A robot's turning deck is driven by an open pinion beside a large gear ring. Keep fingers and falling screws out of the mesh.

Datum: the pinion's axis and the top of the frame plate below it. The ring's axis is 292.5 mm away, and its teeth reach a radius of 262.5 mm, from 12 to 36 mm above the plate. The pinion is 70 mm across; its end screw reaches a height of 42.4 mm. Three standoffs, 45 mm high and 7 mm across flats, with M4 threads in their tops, stand 41 mm from the pinion's axis: one on the side away from the ring, the others 90 degrees to either side.

All this rises through a hole of 76 mm radius in the robot's cover, and 25 mm must stay free all round. The deck's ribs pass 72 mm above the plate. The deck stands on a drum of 261 mm radius, which is bolted on top of the ring and turns with it. Under the ring's teeth the space above the plate is open, inward as far as the bearing's fixed ring at 226 mm radius; the plate there reaches 42 mm to either side of the pinion's axis. The teeth are greased. 500 a year.

The shape is a round cap with one side cut away for the ring. It carries no load, so 2 mm of black ABS is enough. It is injection moulded in a mould that opens straight, and the walls lean by 1 degree for it.

The outer radius is 50 mm at the rim. That leaves 26 mm to the cover's hole, and inside there is room for the standoffs, which reach out to 45 mm.

On the ring's side the cap is cut along an arc of 265.5 mm radius about the ring's axis. The gap to the teeth is 3 mm at the rim and, through the draft, about 3.6 at the top of the teeth.

The roof ends 266.3 mm from the ring's axis, so the mesh itself is covered by the drum. The slot between drum and roof is 5.5 mm wide, and its top is 11 mm above the teeth. ISO 13857 asks for 10 mm there, so no fingertip reaches them, and the head of an M4 screw, 7.6 mm across, doesn't fall through.

Under the ring a plain cap would leave a slot 12 mm high between plate and teeth. The mesh begins 25 mm in from the plate's edge, where ISO 13857 asks for 100 mm. So two tongues, 8 mm wide, reach under the teeth from the cap's rim, with their middles 35 mm to either side of the pinion's axis. Their tops lie 9 mm above the plate, which leaves 3 mm under the teeth, and their ends stop 2 to 3.5 mm short of the bearing's fixed ring. For slots that narrow 2 mm of distance is enough.

The tongues are hollow from below, with walls of 2 mm, and nothing lies above them in the cap, so the mould still opens straight. To give them a firm root, the cap has a 2 mm wall on the ring's side too, with a doorway for the pinion. The doorway is 60 mm wide at the rim and ends 40 mm above the plate, 5 mm over the pinion's teeth.

Pinion, standoffs and cap go on before the ring. The ring is then lowered past the cap, and turned a little until its teeth slide into the pinion's. In return, the ring must come off before the cap and the pinion can.

The roof rests on the standoffs, 45 mm above the plate and 2.6 mm above the pinion's screw. The wall hangs down 44 mm, so it ends 1 mm short of the plate and the cap always seats on its standoffs. Three 4.5 mm holes in the roof take the M4 screws.

The part in FreeCAD (millimetres):

```python
"""Pinion guard.

The origin lies on the pinion's axis at the underside of the roof, 45 mm above the frame plate; the ring's axis lies toward -x.
"""

import math
import FreeCAD as App
import Part
from FreeCAD import Vector

MODULE = 2.5
RING_TEETH = 208
PINION_TEETH = 26
GUARD_R, GUARD_WALL, GUARD_GAP, GUARD_POST_R, GUARD_POST_H = 50, 2, 3, 41, 45  # the gap to the ring's teeth lets no finger into the mesh
CLEARANCE = {3: 3.4, 4: 4.5, 5: 5.5, 6: 6.6, 8: 9, 10: 11}  # ISO 273, medium
CENTRES = MODULE * (RING_TEETH + PINION_TEETH) / 2
TONGUE_Y, TONGUE_W, TONGUE_TOP = 35, 8, 9  # two tongues leave 3 mm under the ring's teeth; their top is measured from the frame plate
TONGUE_FROM, TONGUE_TO = 226, 264.5  # from the ring's axis, along the line between the axes; the root is sunk in the wall
DOORWAY_X, DOORWAY_L, DOORWAY_W, DOORWAY_H = -27, 12, 60, 39  # it lets the pinion through the wall on the ring's side


def polar(r, angle):
    return Vector(r * math.cos(math.radians(angle)), r * math.sin(math.radians(angle)), 0)


GUARD_HOLES, GUARD_DROP = [polar(GUARD_POST_R, angle) for angle in (-90, 0, 90)], GUARD_POST_H - 1


def tapered_block(x, y, length, width, height):
    """A block centred on x, y that stands on the guard's lower edge, its sides drafted inward by 1 degree."""
    wires = []
    for z in (0, height):
        draft = z * math.tan(math.radians(1))
        a, b = length / 2 - draft, width / 2 - draft
        corners = [(-a, -b), (a, -b), (a, b), (-a, b), (-a, -b)]
        wires.append(Part.makePolygon([Vector(x + dx, y + dy, z - GUARD_DROP) for dx, dy in corners]))
    return Part.makeLoft(wires, True, True)


def guard_body(inset):
    """All that lies within the guard's outside, or within a skin so far under it, with the tongues under the ring."""
    height = GUARD_DROP + GUARD_WALL - inset
    lean, ring = height * math.tan(math.radians(1)), MODULE * (RING_TEETH / 2 + 1) + GUARD_GAP
    body = Part.makeCone(GUARD_R - inset, GUARD_R - inset - lean, height, Vector(0, 0, -GUARD_DROP))
    top_edge = max(body.Edges, key=lambda e: e.CenterOfMass.z)
    body = body.makeFillet(GUARD_WALL + 1.5 - inset, [top_edge])
    ring_axis = Vector(-CENTRES, 0, -GUARD_DROP)
    ring_space = Part.makeCone(ring + inset, ring + inset + lean, height, ring_axis)
    ring_space.rotate(ring_axis, Vector(0, 0, 1), 180)
    body = body.cut(ring_space)
    tongues = [
        tapered_block(
            (TONGUE_FROM + TONGUE_TO) / 2 - CENTRES,
            s * TONGUE_Y,
            TONGUE_TO - TONGUE_FROM - 2 * inset,
            TONGUE_W - 2 * inset,
            TONGUE_TOP - GUARD_POST_H + GUARD_DROP - inset,
        )
        for s in (-1, 1)
    ]
    return body.multiFuse(tongues).removeSplitter()


outside, room = guard_body(0), guard_body(GUARD_WALL)
guard = outside.cut(room)
guard = guard.cut(tapered_block(DOORWAY_X, 0, DOORWAY_L, DOORWAY_W, DOORWAY_H))
for hole in GUARD_HOLES:
    guard = guard.cut(Part.makeCylinder(CLEARANCE[4] / 2, GUARD_WALL, hole))

result = guard.removeSplitter()
Part.show(result)
```
